A robot's last reducer ends in a plain output disc. This part turns it into a standard tool mount. The datum is the disc's front face.

- Reducer: disc 100 mm across, standing 5 mm proud of its case, with twelve M6 threads on a 78 mm circle. Midway between two of them, on the same circle, is a 5 mm hole for the dowel that clocks the flange.
- Tool side: ISO 9409-1-100-6-M8, which means 125 mm outside, a 63 mm recess, six M8 threads on a 100 mm circle and an 8 mm dowel hole.
- The reducer's old grease leaves by a 6 mm passage, 25 mm off the axis. It must get out through the middle of the tool, where a 24 mm way is open, and be shut off otherwise.
- Zero mark: the housing behind the reducer has a 5 mm gauge hole in its side, 62 mm behind the datum. The flange needs one too, in line with it at the joint's zero: 110 degrees anticlockwise from the disc's dowel hole, seen from the tool.
- Peak torque 610 N m, with a tilting load of up to 800 N m.
- Tools are changed often, by the user, in oily air.
- Make 300 a year.

Users will drive M8 screws in and out for years, so the threads should be in steel. I turn the flange from 42CrMo4 and drill it, then blacken it against rust.

A 4 mm deep rim fits over the 100 mm disc and centres the flange, 1 mm clear of the case. Twelve M6 screws hold it, with their heads sunk 9 mm below the tool face. At about 14 kN each, friction gives 12 x 14 x 0.15 x 39 mm = 980 N m against 610.

The flange is 20 mm thick. The M8 threads are 12.5 mm deep, and with their drill run-out they still end blind.

For the grease, the back has a recess 58 mm across and 2 mm deep. It collects what comes from the off-centre passage and leads it to an M10 threaded hole on the axis. A plug shuts that hole, at the bottom of the 63 mm recess, where it can be reached through the tool. Round the recess the flange meets the disc steel on steel, so a bead of liquid gasket goes between the recess and the screws, to keep grease out of their holes.

The part in FreeCAD (millimetres):

```python
"""Tool flange."""

import math
import FreeCAD as App
import Part
from FreeCAD import Vector

FLANGE_OUT = 215  # J5 to the tool flange
UP = Vector(0, 0, 1)
DOWN = Vector(0, 0, -1)
PITCH = {3: 0.5, 4: 0.7, 5: 0.8, 6: 1, 8: 1.25, 10: 1.5, 12: 1.75, 16: 2, 20: 2.5, 24: 3}
TAP_DRILL = {3: 2.5, 4: 3.3, 5: 4.2, 6: 5, 8: 6.8, 10: 8.5, 12: 10.2, 16: 14, 20: 17.5, 24: 21}
CLEARANCE = {3: 3.4, 4: 4.5, 5: 5.5, 6: 6.6, 8: 9, 10: 11, 12: 13.5, 16: 17.5}
COUNTERBORE = {4: 8, 5: 10, 6: 11, 8: 15, 10: 18, 12: 20, 16: 26}


def polar(radius, angle, z=0):
    return Vector(radius * math.cos(math.radians(angle)), radius * math.sin(math.radians(angle)), z)


def ring_at(count, circle, start, z):
    """The places of a circle of screws."""
    return [polar(circle / 2, start + 360 * k / count, z) for k in range(count)]


J6_CARRIER = (100, -6, 55)  # diameter, from, to
J6_INPUT_TOP = -9
HUB_SIZE, HUB_COUNT, HUB_CIRCLE, HUB_START = 6, 12, 78, 15
PLUG_SIZE = 10
SMALL_SHOULDER = 35
CROSS_AHEAD = 96
J6_FACE = CROSS_AHEAD + SMALL_SHOULDER - J6_INPUT_TOP
J6_ZERO = 110
FLANGE_THICK = FLANGE_OUT - J6_FACE - J6_CARRIER[2]
TOOL_SIZE, TOOL_COUNT, TOOL_CIRCLE = 8, 6, 100
TOOL_PILOT = 63
TOOL_DOWEL = polar(50, 30, FLANGE_THICK)
OUTSIDE = 125 / 2
SEAT = J6_CARRIER[0] / 2
PILOT = TOOL_PILOT / 2
EDGE = 0.5

# the turned shape: (radius, height), with every outer corner chamfered
outline = [
    (OUTSIDE - EDGE, -4),
    (OUTSIDE, -4 + EDGE),
    (OUTSIDE, FLANGE_THICK - EDGE),
    (OUTSIDE - EDGE, FLANGE_THICK),
    (PILOT + EDGE, FLANGE_THICK),
    (PILOT, FLANGE_THICK - EDGE),
    (PILOT, FLANGE_THICK - 6),
    (PLUG_SIZE / 2, FLANGE_THICK - 6),  # reached through the middle of the tool
    (PLUG_SIZE / 2, 2),
    (29, 2),
    (29, EDGE),
    (29 + EDGE, 0),
    (SEAT, 0),
    (SEAT, -4 + EDGE),
    (SEAT + EDGE, -4),
]
points = [Vector(r, 0, z) for r, z in outline]
profile = Part.Face(Part.makePolygon(points + points[:1]))
flange = profile.revolve(Vector(0, 0, 0), UP, 360)

holes = []

# counterbored holes for the screws into the reducer's hub
for at in ring_at(HUB_COUNT, HUB_CIRCLE, HUB_START, FLANGE_THICK):
    screw = Part.makeCylinder(CLEARANCE[HUB_SIZE] / 2, FLANGE_THICK, at, DOWN)
    head = Part.makeCylinder(COUNTERBORE[HUB_SIZE] / 2, 9, at, DOWN)
    holes.append(screw.fuse(head))

# threads for the tool, with the tap drill three pitches deeper
for at in ring_at(TOOL_COUNT, TOOL_CIRCLE, 0, FLANGE_THICK):
    thread = Part.makeCylinder(TOOL_SIZE / 2, 12.5, at, DOWN)
    drill = Part.makeCylinder(TAP_DRILL[TOOL_SIZE] / 2, 12.5 + 3 * PITCH[TOOL_SIZE], at, DOWN)
    holes.append(thread.fuse(drill))

# reamed holes are drilled 1 deeper
holes.append(Part.makeCylinder(8 / 2, 8 + 1, TOOL_DOWEL, DOWN))

# for the dowel that clocks the hub's ring, half a pitch before its first screw
dowel_at = polar(HUB_CIRCLE / 2, HUB_START - 180 / HUB_COUNT)
holes.append(Part.makeCylinder(5 / 2, 12 / 2 + 1, dowel_at, UP))

# Each joint has a zero hole on either side. At its zero the two lie in a plane with its axis, and take a two-pin gauge
above = 3  # how far the metal may rise above the face
holes.append(Part.makeCylinder(5 / 2, above + 6 + 1, polar(OUTSIDE + above, J6_ZERO, 8), polar(-1, J6_ZERO)))

result = flange.cut(holes)
Part.show(result)
```
